Please design the stator sheet for a 6-pole, 1 kW servo motor. We need 480,000 a year, 160 to a stack 80 mm long. All positions are from the motor's axis.

The rotor is 75 mm across and needs 0.7 mm of air all round; its magnets put about 0.8 T into that gap. Its own core is a stack of equal length, 66 mm across. The winding has 18 slots, each holding 60 wires of 1 mm inside a 0.25 mm liner, put in by hand from the bore.

The stack is also the motor's outer wall, under 0.25 mm of resin. It continues the brackets' faces, which are two crossed bars, 125 x 77 mm, on a 122 mm circle. M6 tie bolts pass at x 57, y 33 and at quarter turns from there. A 4 mm pin reaches into the stack at 33, 57. The sheets must hold together as one block before winding.

At 480,000 a year this is a job for a progressive die. I use 0.5 mm M400-50A, and the rotor's 66 mm sheet is cut from the waste in the 76.4 mm bore, so it costs no strip.

The teeth are parallel, 6.4 mm wide. Each gathers the flux of 13.3 mm of bore, so 0.8 × 13.3 / 6.4 = 1.7 T, about as much as this steel carries well. The slots widen from 7.3 to 11.7 mm, roughly 115 mm² for 47 mm² of copper, which hand winding can fill. Their 2.6 mm mouths let the wires in a few at a time. Behind the slots at least 9.6 mm of iron carries the flux round.

Outside, the sheet is 125.5 mm across its flats, so with the resin it stands just proud of the brackets. Two shallow grooves on each flat, 0.6 mm deep, take the weld seams that make the stack one block. The bolt holes are 6.6 mm and the pin's hole 5 mm, so neither locates the sheets.

The part in FreeCAD (millimetres):

```python
"""Stator lamination."""

import FreeCAD as App
import Part
from FreeCAD import Vector
import math

HALF, RIB_SIDE, RIB_ROUND, WAIST, SCOOP = 63, 39, 6, 61.5, 8
RIB_LONG, RIB_SHORT = HALF - RIB_ROUND, RIB_SIDE - RIB_ROUND
QUARTERS = (0, 90, 180, 270)
PIN_CLEAR = 5
SHEET_T = 0.5
STATOR_BORE, SLOTS, TOOTH_W = 76.4, 18, 6.4
SLOT_MOUTH, SLOT_TOP, SLOT_BOTTOM, SLOT_ROUND = 2.6, 39.2, 51.5, 2
SLOT_PITCH = 360 / SLOTS
WELD_OFFSET, WELD_FLAT, WELD_R, WELD_DEPTH = 25, 4, 1, 0.6
RESIN_T = 0.25  # the dipped and painted skin that hides the sheets' edges
CLEAR = {3: 3.4, 4: 4.5, 5: 5.5, 6: 6.6}


def tan(degrees):
    return math.tan(math.radians(degrees))


def polar(r, degrees):
    return r * math.cos(math.radians(degrees)), r * math.sin(math.radians(degrees))


def turned(point, degrees):
    return polar(math.hypot(*point), math.degrees(math.atan2(point[1], point[0])) + degrees)


TIE_RIBS = [turned((RIB_LONG, RIB_SHORT), a) for a in QUARTERS]
LUG_RIBS = [turned((RIB_SHORT, RIB_LONG), a) for a in QUARTERS]
SPRING_PIN = LUG_RIBS[0]


def ribbed(half, side, waist, corner, scoop):
    """A cross with rounded arms, on a circle."""
    long, short = half - corner, side - corner
    bulge = corner * math.sqrt(0.5)
    # the scoop touches the arm's side and the circle
    cy = side + scoop
    cx = math.sqrt((waist + scoop) ** 2 - cy ** 2)
    toward = math.degrees(math.atan2(cy, cx))
    touch = polar(waist, toward)
    dx, dy = polar(scoop, (toward + 180 + 270) / 2)
    middle = (cx + dx, cy + dy)
    quarter = [
        ((half, -short), (half, short)),
        ((half, short), (long + bulge, short + bulge), (long, side)),
        ((long, side), (cx, side)),
        ((cx, side), middle, touch),
        (touch, polar(waist, 45), touch[::-1]),
        (touch[::-1], middle[::-1], (side, cx)),
        ((side, cx), (side, long)),
        ((side, long), (short + bulge, long + bulge), (short, half)),
    ]
    edges = []
    for a in QUARTERS:
        for points in quarter:
            ends = [Vector(*turned(point, a), 0) for point in points]
            curve = Part.LineSegment(*ends) if len(ends) == 2 else Part.Arc(*ends)
            edges.append(curve.toShape())
    return Part.Face(Part.Wire(edges))


def outline(grow):
    """The body's section, so much larger than the stator's."""
    return ribbed(HALF + grow, RIB_SIDE + grow, WAIST + grow, RIB_ROUND + grow, SCOOP - grow)


def slot_half(u):
    """Half the width of a slot at the distance u from the axis: the teeth are parallel."""
    return u * tan(SLOT_PITCH / 2) - TOOTH_W / 2 / math.cos(math.radians(SLOT_PITCH / 2))


def slot_room(top):
    """The slot's room in one sheet, from top outward."""
    inner, outer = slot_half(top), slot_half(SLOT_BOTTOM)
    wire = Part.makePolygon([
        Vector(top, -inner, 0),
        Vector(SLOT_BOTTOM, -outer, 0),
        Vector(SLOT_BOTTOM, outer, 0),
        Vector(top, inner, 0),
        Vector(top, -inner, 0),
    ])
    room = Part.Face(wire).extrude(Vector(0, 0, SHEET_T))
    corners = [
        e for e in room.Edges
        if e.BoundBox.XMin > SLOT_BOTTOM - 0.01 and abs(e.CenterOfMass.z - SHEET_T / 2) < 0.01
    ]
    return room.makeFillet(SLOT_ROUND, corners)


WELDS = [(turned((side * WELD_OFFSET, HALF + WELD_R - WELD_DEPTH), a), a) for a in QUARTERS for side in (-1, 1)]


def weld_groove(r):
    h = WELD_FLAT / 2
    wire = Part.Wire([
        Part.LineSegment(Vector(-h, -r, 0), Vector(h, -r, 0)).toShape(),
        Part.Arc(Vector(h, -r, 0), Vector(h + r, 0, 0), Vector(h, r, 0)).toShape(),
        Part.LineSegment(Vector(h, r, 0), Vector(-h, r, 0)).toShape(),
        Part.Arc(Vector(-h, r, 0), Vector(-h - r, 0, 0), Vector(-h, -r, 0)).toShape(),
    ])
    return Part.Face(wire).extrude(Vector(0, 0, SHEET_T))


def stack_outline(inset):
    """The stator's outline, with the grooves in which TIG seams run along the stack."""
    body = outline(-inset).extrude(Vector(0, 0, SHEET_T))
    grooves = []
    for place, a in WELDS:
        groove = weld_groove(WELD_R + inset)
        groove.Placement = App.Placement(Vector(*place, 0), App.Rotation(Vector(0, 0, 1), a))
        grooves.append(groove)
    return body.cut(grooves)


def make_stator_lamination():
    sheet = stack_outline(RESIN_T)
    sheet = sheet.cut(Part.makeCylinder(STATOR_BORE / 2, SHEET_T))

    room = slot_room(SLOT_TOP)
    mouth = Part.makeBox(4, SLOT_MOUTH, SHEET_T, Vector(SLOT_TOP - 2, -SLOT_MOUTH / 2, 0))
    slot = room.fuse(mouth).removeSplitter()
    sheet = sheet.cut([slot.rotated(Vector(0, 0, 0), Vector(0, 0, 1), i * SLOT_PITCH) for i in range(SLOTS)])

    holes = [Part.makeCylinder(CLEAR[6] / 2, SHEET_T, Vector(*place, 0)) for place in TIE_RIBS]
    holes.append(Part.makeCylinder(PIN_CLEAR / 2, SHEET_T, Vector(*SPRING_PIN, 0)))
    return sheet.cut(holes).removeSplitter()


result = make_stator_lamination()
Part.show(result)
```
